- Joins a steel shaft to the plastic rotor of a hand-operated switch, together with one cross screw, and keeps the rotor's neck from spreading.
- Datum: the front face of the rotor's hub, 20 mm across, on the rotor's axis.
- Neck: 13 mm across at the hub, 8.3 mm long, tapering 1° a side. Its square socket holds the shaft with a little play.
- Shaft: 6 mm square, running on forward through this part.
- Cross screw: M3 x 20 with a 5.6 mm head, square to a shaft face, 5 mm in front of the datum. It passes through a 4 mm hole across the neck and threads into the shaft, where a polyamide patch locks it. It must draw the shaft tight against one side of the socket.
- Loads: up to 8.3 Nm from shaft to neck, and a 300 N pull along the shaft.
- Room: 21 mm forward of the datum.
- Can be taken apart with hand tools; 50,000 a year.

Under 8.3 Nm the square shaft tries to burst the plastic neck, and a screw head on plastic would slacken as the plastic creeps. A metal ring holds the neck together and spreads the head's force over the neck's side. That side still lies in the clamp, between ring and shaft, and creeps a little, so the screw's locking patch must keep it from turning out. Die-cast zinc gives its round bore, rectangular hole and flat in one shot; the cross hole is drilled, and the ring is nickel plated.

- **Bore:** 13.3 mm at the hub, tapering with the neck. It clears the neck by 0.15 mm or less, so the neck is supported before it can open far.
- **Flat:** 8.3 mm from the axis, it gives the screw's head a level seat about 6.5 mm wide. Behind it 1.8 mm of metal remains.
- **Front hole:** 6.3 mm across the screw but 7 mm along it. Draft takes 0.14 mm off both at the front, so the shaft can move 0.4 mm toward the head and press on the socket's side, which takes out the play.
- **Cross hole:** 3.2 mm, through both walls, so the screw is also steadied beyond the shaft.
- **Size:** 18 mm across and 10 mm long, inside the hub's outline.

CAD program (FreeCAD, mm):

```python
"""Collar."""

import math

import FreeCAD as App
import Part
from FreeCAD import Vector

WALL = 2
PLAY = 0.3
HUB_D, HUB_Z = 20, 21
NECK_D = 13
NECK_Z = 29.3
COLLAR_D, COLLAR_L, COLLAR_FLAT, CROSS_Z, CROSS_D = 18, 10, 8.3, 26, 3.2
SHAFT = 6


def rectangle(w, h, z, r=0):
    """A rectangular wire at height z, with its corners rounded to r."""
    x, y = w / 2, h / 2
    if not r:
        corners = [Vector(-x, -y, z), Vector(x, -y, z), Vector(x, y, z), Vector(-x, y, z)]
        return Part.makePolygon(corners + corners[:1])
    up = Vector(0, 0, 1)
    return Part.Wire([
        Part.makeLine(Vector(-x + r, -y, z), Vector(x - r, -y, z)),
        Part.makeCircle(r, Vector(x - r, -y + r, z), up, 270, 360),
        Part.makeLine(Vector(x, -y + r, z), Vector(x, y - r, z)),
        Part.makeCircle(r, Vector(x - r, y - r, z), up, 0, 90),
        Part.makeLine(Vector(x - r, y, z), Vector(-x + r, y, z)),
        Part.makeCircle(r, Vector(-x + r, y - r, z), up, 90, 180),
        Part.makeLine(Vector(-x, y - r, z), Vector(-x, -y + r, z)),
        Part.makeCircle(r, Vector(-x + r, -y + r, z), up, 180, 270),
    ])


def block(w, h, z0, z1, draft, at=(0, 0), r=0):
    """A drafted wall or pocket, with draft toward z1."""
    inset = abs(z1 - z0) * math.tan(math.radians(draft))
    start = rectangle(w, h, z0, r)
    end = rectangle(w - 2 * inset, h - 2 * inset, z1, r - inset if r else 0)
    return Part.makeLoft([start, end], True, True).translated(Vector(at[0], at[1], 0))


def post(d, z0, z1, draft, ease):
    """A drafted boss or hole, with draft toward z1; ease rounds the edges there."""
    height = z1 - z0
    inset = height * math.tan(math.radians(draft))
    solid = Part.makeCone(d / 2, d / 2 - inset, height, Vector(0, 0, z0))
    return solid.makeFillet(ease, [e for e in solid.Edges if abs(e.CenterOfMass.z - z1) < 1e-6])


def collar_casting():
    collar = post(COLLAR_D, 0, COLLAR_L, draft=1, ease=0.8)
    collar = collar.cut(block(COLLAR_D, 4, COLLAR_L, 0, draft=1, at=(0, COLLAR_FLAT + 1.9)))  # seat for the screw's head
    collar = collar.cut(post(NECK_D + 0.3, 0, NECK_Z - HUB_Z + 0.2, draft=1.5, ease=0.4))
    collar = collar.cut(block(SHAFT + PLAY, SHAFT + 1, COLLAR_L - WALL, COLLAR_L, draft=2, r=0.4))  # lets the screw draw the shaft tight to the rotor's neck
    return collar


cross_hole = Part.makeCylinder(CROSS_D / 2, HUB_D, Vector(0, -HUB_D / 2, CROSS_Z - HUB_Z), Vector(0, 1, 0))

result = collar_casting().cut(cross_hole)
Part.show(result)
```
